Two of these hang a pump cradle from its pivots in a subsea trencher, one at each end of a cross beam. Sizes are from the pivot axis.

- Pivot: a bronze bush of 100 mm outside and 90 mm bore, pressed in. It runs wet and gritty, so keep its pressure to 3 MPa or less while it turns, unlocked.
- Beam: a 200 x 400 mm box section that butts against the inner face. It spans from 60 mm inboard to 140 mm outboard, and from 620 to 1,020 mm below the pivot.
- Lock: three M24 bolts at 108 mm radius, one straight up and the others at 120 degrees; and 25 mm pins at 180 mm radius, straight down and 38.25 degrees to each side.
- Load: 14 kN at the pivot, and 9.6 kN m about it.
- Eight are needed a year.

The bush decides the thickness. While it turns it carries up to 14 kN on a 90 mm bore, and 60 mm of length gives 2.6 MPa, so I take 60 mm S355 plate. It is flame-cut, which suits this thickness and eight pieces a year.

The plate is 300 mm wide, with a round head about the pivot, and reaches 1,040 mm below it. The beam's end then lies wholly on the plate, with at least 10 mm beside it and 20 mm below it for the weld.

Strength is ample. Across the two outer pin holes, 9.6 kN m gives about 15 MPa.

The bolt holes are 26 mm and the pin holes 25.5 mm, all drilled. The 100 mm bush seat is bored only after the beam is welded in, in line with the arm at the other end, because welding would pull two finished bores out of line.

The part in CadQuery (millimetres):

```python
"""Cradle arm. The origin is the pivot."""

import math
import cadquery as cq

TUBE_Z = 1800
PIVOT_DROP = 120
LEAN, SWING = 13.5, 90  # pumps from upright as set, and from upright to level
SWIVEL_R = 150
SWIVEL_BOLT_R = 108
SWIVEL_BOLT = 24
BUSH_D = 100
LOCK_R = 180
PIN_HOLE = 25.5
ARM_T, ARM_BOTTOM = 60, 640
PIVOT_Z = TUBE_Z - PIVOT_DROP
METRIC = {
    3: (0.5, 5.5, 2, 2.4, 5.5, 2.5, 3.2), 8: (1.25, 13, 5.3, 6.8, 13, 6, 9), 10: (1.5, 16, 6.4, 8.4, 16, 8, 11),
    12: (1.75, 18, 7.5, 10.8, 18, 10, 13.5), 16: (2, 24, 10, 14.8, 24, 14, 18),
    20: (2.5, 30, 12.5, 18, 30, 17, 22), 24: (3, 36, 15, 21.5, 36, 19, 26),
}
CLEAR = {d: row[6] for d, row in METRIC.items()}


def sin(angle):
    return math.sin(math.radians(angle))


def cos(angle):
    return math.cos(math.radians(angle))


def circle_of(count, diameter, start=None):
    """Points on a pitch circle; by default they straddle the x axis."""
    start = 180 / count if start is None else start
    return [(diameter / 2 * cos(start + 360 * k / count), diameter / 2 * sin(start + 360 * k / count)) for k in range(count)]


SWIVEL_POINTS = circle_of(3, 2 * SWIVEL_BOLT_R, 90)
LOCK_HALF = (SWING - LEAN) / 2


def lock_points(*angles):
    """Pin holes round a pivot, by their angle from plumb toward -x."""
    return [(-LOCK_R * sin(angle), -LOCK_R * cos(angle)) for angle in angles]


def round_head(radius, drop, thickness):
    """A round head on the origin, with a square tail below it."""
    return (
        cq.Workplane("XY")
        .moveTo(-radius, 0)
        .lineTo(-radius, -drop)
        .lineTo(radius, -drop)
        .lineTo(radius, 0)
        .threePointArc((0, radius), (-radius, 0))
        .close()
        .extrude(thickness)
        .edges("|Z and <Y")
        .fillet(20)
    )


ARM_LOCKS = lock_points(-LOCK_HALF, 0, LOCK_HALF)  # for one pin: the outboard hole serves leaning and level, the middle one upright; the inboard one is outboard when the arm is turned for the beam's other end

arm = (
    round_head(SWIVEL_R, PIVOT_Z - ARM_BOTTOM, ARM_T)
    .faces(">Z")
    .workplane(origin=(0, 0, 0))
    .hole(BUSH_D)
    .pushPoints(SWIVEL_POINTS)
    .hole(CLEAR[SWIVEL_BOLT])
    .pushPoints(ARM_LOCKS)
    .hole(PIN_HOLE)
)

result = arm
```
